A microscope's hollow binocular head stands on a base seat that leans 45 degrees; this part, hidden inside the head's foot, locates it and keeps it from tipping. From the light beam at the seat, with x up the slope and z off the seat, the base has M4 threads at (-30, 0) and (10, ±24) mm and a lens 30 mm across in the middle, while the head's opening runs from x = -50.5 to 30 and is 71 mm wide, narrowing by z = 8 to -49.5 to 29.6 and 70.5 mm, with lower corners of about 23 mm radius and a countersunk M3 clearance hole in one side at x = 22, z = 4. A 25 N hand on an eyepiece tips the head about its lower edge, x = -53, with 5.2 N m; 2,000 are needed a year.

Tipping decides this part. The head's side screw sits 22 + 53 = 75 mm from the edge it tips about, so it must hold 5,200 / 75 = 69 N. That is little for an M3 screw in 8.5 mm of aluminium thread.

The thread enters the edge of a plate. At 8 mm thick, the plate leaves 2.5 mm of metal above and below it.

A flat plate with an odd outline suits laser cutting from 6061, followed by drilling and tapping. Its edges are straight while the head's opening narrows upward. The plate therefore fits closely only at its top edge, with 0.2 mm all round, and the wider foot of the head slips over it easily.

The middle hole is 30.6 mm, which clears the lens by 0.3 mm. Three 4.5 mm holes take the M4 screws, whose heads lie free in the hollow above. Anodising protects the plate.

The model, in build123d:

```python
"""Head mount."""

from build123d import *

HEAD_L = 157
CHIN = -53
BROW = 32.5
HEAD_HALF = 38
MOUNT_T = 8
Y = Vector(0, 1, 0)
Z = Vector(0, 0, 1)
CUT = Mode.SUBTRACT
PITCH = {2: 0.4, 2.5: 0.45, 3: 0.5, 4: 0.7, 5: 0.8, 6: 1}
CLEARANCE = {2: 2.4, 2.5: 2.9, 3: 3.4, 4: 4.5, 5: 5.5, 6: 6.6}


def aim(at, along, across=None):
    return Plane(origin=at, x_dir=across, z_dir=along).location


def both(half):
    """An outline that is symmetric about its x axis."""
    return half + [(x, -y, *corner) for x, y, *corner in half[::-1] if y]


def outline(points):
    """A face through (x, y); a third number rounds that corner, or chamfers it if negative."""
    anticlockwise = sum(a[0] * b[1] - a[1] * b[0] for a, b in zip(points, points[1:] + points[:1])) > 0
    with BuildSketch() as sketch:
        Polygon(*[p[:2] for p in (points if anticlockwise else points[::-1])], align=None)
        for x, y, size in (p for p in points if len(p) > 2):
            corner = sketch.vertices().sort_by_distance((x, y))[0]
            fillet(corner, size) if size > 0 else chamfer(corner, -size)
    return sketch.face()


def pad(points, start, end, draft=0, plane=Plane.XY, mode=Mode.ADD):
    extrude(plane.offset(start) * outline(points), amount=end - start, taper=draft, mode=mode)


def holes(points, along, d, depth, **more):
    return [dict(at=tuple(p), along=tuple(along), d=d, depth=depth, **more) for p in points]


def clear(points, along, m, depth, sunk=False):
    return holes(points, along, CLEARANCE[m], depth, **({"countersink": round(2.24 * m, 2)} if sunk else {}))


def tapped(points, along, m, depth, pitch=None):
    pitch = pitch or PITCH[m]
    core = round(m - pitch, 2 if m < 4 else 1) if m < 14 else int(2 * (m - pitch) + 0.6) / 2
    return holes(points, along, core, depth + 3 * pitch, tap=m, tap_depth=depth, pitch=pitch)


def drill(table):
    cutters = []
    for hole in table:
        r, depth, sink, size = hole["d"] / 2, hole["depth"], hole.get("countersink", 0) / 2, hole.get("tap", hole.get("ream", 0)) / 2
        end = hole.get("tap_depth", depth - 0.5)
        mouth = [(sink, 0), (r, sink - r)] if sink else [(size, 0), (size, end), (r, end)] if size else [(r, 0)]
        section = [(0, -1), (mouth[0][0], -1), *mouth, (r, depth), (0, depth + 0.6 * r)]
        cutters.append(aim(hole["at"], hole["along"]) * Solid.revolve(Plane.XZ * outline(section), 360, Axis.Z))
    if cutters:
        add(cutters, mode=CUT)


def level(points, z):
    return [(p[0], p[1], z) for p in points]


MOUNT_SCREWS = [(-30, 0), (10, -24), (10, 24)]
HEAD_LOCK = clear([(22, HEAD_HALF - 0.1, MOUNT_T / 2)], -Y, 3, 4, sunk=True)
MOUNT_FIXING = clear(level(MOUNT_SCREWS, MOUNT_T), -Z, 4, 9)
MOUNT_HOLES = MOUNT_FIXING + tapped([Vector(HEAD_LOCK[0]["at"]) - Y * 2.8], -Y, 3, 8.5)


def head_section(z, w=0):
    t = z / HEAD_L
    return both([(CHIN + 19 * t + w, HEAD_HALF - 5 * t - w, 26 - 4 * t - w), (BROW - 8 * t - w, HEAD_HALF - 5 * t - w, 4 - w)])


with BuildPart() as mount:
    pad(head_section(MOUNT_T, 2.7), 0, MOUNT_T)
    Hole(15.3)
    drill(MOUNT_HOLES)

result = mount.part
```
